The motor of a robot joint drives its planetary gear through this shaft: 1,500 rpm, 2.8 N m, and 5.6 N m in a stumble.

From the output face rearward it meets:
- a ball bearing, 6 mm bore, at 9.5 to 14.5 mm;
- three planets, 48 teeth, module 0.6, 20°, shift -0.5, on an 18 mm radius, at 15.1 to 25.1 mm; the ratio needs 12 teeth here;
- the rotor's hub, at 26 to 32.9 mm, which must take the torque and be located lengthwise;
- a second such bearing at 33 to 38 mm;
- a magnet holder with a 4 mm bore, which rests on that bearing's inner ring and has room for a stub up to 42.7 mm.

Sun flanks see about 1,050 MPa at the rated load. The shop hobs teeth but can't grind them.

With 12 teeth the sun is barely thicker than its own shaft, so both are one piece of 16MnCr5. It is turned, hobbed and case hardened; then journals and spline tips are ground. A case of 0.12 mm suits the flank pressure and leaves a tough core in such small teeth.

A shift of +0.5 avoids undercut and balances the planets' -0.5. The tips are shortened to 8.85 mm so that they keep some land.

The hob runs straight on past the gear: the same teeth, turned down to 7.8 mm, form the spline for the hub, and the step at 26 mm is its stop. For the hob to run out, the journals must lie under the 6.3 mm tooth roots, and 6 mm bearings allow that. At the roots, 5.6 N m gives 16T/πd³ = 114 MPa of shear.

The rear journal stops 0.2 mm short of the bearing's face, so the magnet holder seats on the bearing, over a 3.97 mm stub.

CAD program (CadQuery, mm):

```python
"""Sun shaft."""

from math import acos, cos, degrees, hypot, pi, radians, sin, tan
import cadquery as cq

LEAD = 0.3  # lead-in chamfer of seats and spigots
BEARING_PRESS = 0.01
SLIP = 0.03
BEARING_W = 8
RETAINER_T = 4
Z_CLAMP = 1  # front face of the rings that clamp the joint's large output bearing
Z_BEARING = Z_CLAMP + RETAINER_T
Z_RIB = Z_BEARING + BEARING_W
Z_DECK = Z_RIB + 1.5  # rear face of the front ball bearing
MODULE, PRESSURE_ANGLE, SHIFT = 0.6, 20, 0.5  # equal sliding, 2.5, at both ends of the sun's mesh; contact ratio 1.38; 1050 MPa at the sun's 2.8 N m
THINNING = 0.025
SUN_TEETH = 12
SUN_TIP_D, SUN_ROOT_D = MODULE * (SUN_TEETH + 2 * SHIFT + 1.75), MODULE * (SUN_TEETH + 2 * SHIFT - 2.5)  # short tips keep a land of 0.27
WASHER_T = 0.5
Z_GEAR = Z_DECK + WASHER_T
STATOR_H = 15
Z_STATOR = 11
Z_STATOR_TOP = Z_STATOR + STATOR_H
BALL_BORE = 6
BALL_W = 5
JOURNAL_D = BALL_BORE + BEARING_PRESS / 2  # k5; it stays under the sun's root, so that the hob runs out
SPLINE_D = 7.8
Z_FRONT_BALL, Z_REAR_BALL = Z_DECK - BALL_W, 33
Z_SEAT = Z_REAR_BALL + BALL_W
STUB_D = 4
STUB_L = 3.5


def polar(r, angle):
    return r * cos(radians(angle)), r * sin(radians(angle))


def chamfered(profile):
    """The (diameter, z) corners of a turned profile; a third number chamfers that corner."""
    points = []
    for k, (d, z, *edge) in enumerate(profile):
        if not edge:
            points.append((d, z))
            continue
        for near in (profile[k - 1], profile[(k + 1) % len(profile)]):
            share = edge[0] / hypot((near[0] - d) / 2, near[1] - z)
            points.append((d + (near[0] - d) * share, z + (near[1] - z) * share))
    return points


def turned(profile):
    """A turned piece, revolved about z from its half section."""
    section = cq.Workplane("XZ").polyline([(d / 2, z) for d, z in chamfered(profile)]).close()
    return section.revolve(360, (0, 0, 0), (0, 1, 0))


def flank(teeth, shift, root_d, tip_d, thinning):
    """(radius, half angle of the tooth) along an involute flank, from the root to the tip."""
    alpha = radians(PRESSURE_ANGLE)
    base = MODULE * teeth / 2 * cos(alpha)
    half = (pi / 2 + 2 * shift * tan(alpha) - thinning / MODULE) / teeth + tan(alpha) - alpha
    radii = [base + (tip_d / 2 - base) * share for share in (0, 0.15, 0.4, 0.7, 1)]
    points = [(r, degrees(half - tan(acos(min(1, base / r))) + acos(min(1, base / r)))) for r in radii]
    return [(root_d / 2, points[0][1])] + points  # radial below the base circle


def toothed(plane, teeth, points):
    """The outline of a spur gear with a tooth on +x, drawn on the given workplane."""
    step = 360 / teeth
    (root, foot), (tip, _) = points[0], points[-1]
    outline = plane.moveTo(*polar(root, -foot))
    for middle in (k * step for k in range(teeth)):
        up = [polar(r, middle - half) for r, half in points]
        down = [polar(r, middle + half) for r, half in reversed(points)]
        outline = (
            outline.lineTo(*up[1])
            .threePointArc(up[2], up[3])
            .threePointArc(up[4], up[5])
            .threePointArc(polar(tip, middle), down[0])
            .threePointArc(down[1], down[2])
            .threePointArc(down[3], down[4])
            .lineTo(*down[5])
            .threePointArc(polar(root, middle + step / 2), polar(root, middle + step - foot))
        )
    return outline.close()


SUN_FLANK = flank(SUN_TEETH, SHIFT, SUN_ROOT_D, SUN_TIP_D + 0.1, THINNING)  # runs on past the turned tips
Z_STUB = Z_SEAT - 0.2  # the magnet holder bears on the inner ring, not on this step
SUN = [(0, Z_FRONT_BALL), (JOURNAL_D, Z_FRONT_BALL, LEAD), (JOURNAL_D, Z_DECK), (SPLINE_D, Z_DECK), (SUN_TIP_D, Z_GEAR), (SUN_TIP_D, Z_STATOR_TOP), (SPLINE_D, Z_STATOR_TOP),
       (SPLINE_D, Z_REAR_BALL, LEAD), (JOURNAL_D, Z_REAR_BALL), (JOURNAL_D, Z_STUB, LEAD), (STUB_D - SLIP, Z_STUB), (STUB_D - SLIP, Z_STUB + STUB_L, LEAD), (0, Z_STUB + STUB_L)]

tooth_spaces = toothed(
    cq.Workplane("XY", origin=(0, 0, Z_DECK)).circle(SUN_TIP_D), SUN_TEETH, SUN_FLANK
).extrude(Z_REAR_BALL - Z_DECK)

result = turned(SUN).cut(tooth_spaces)
```
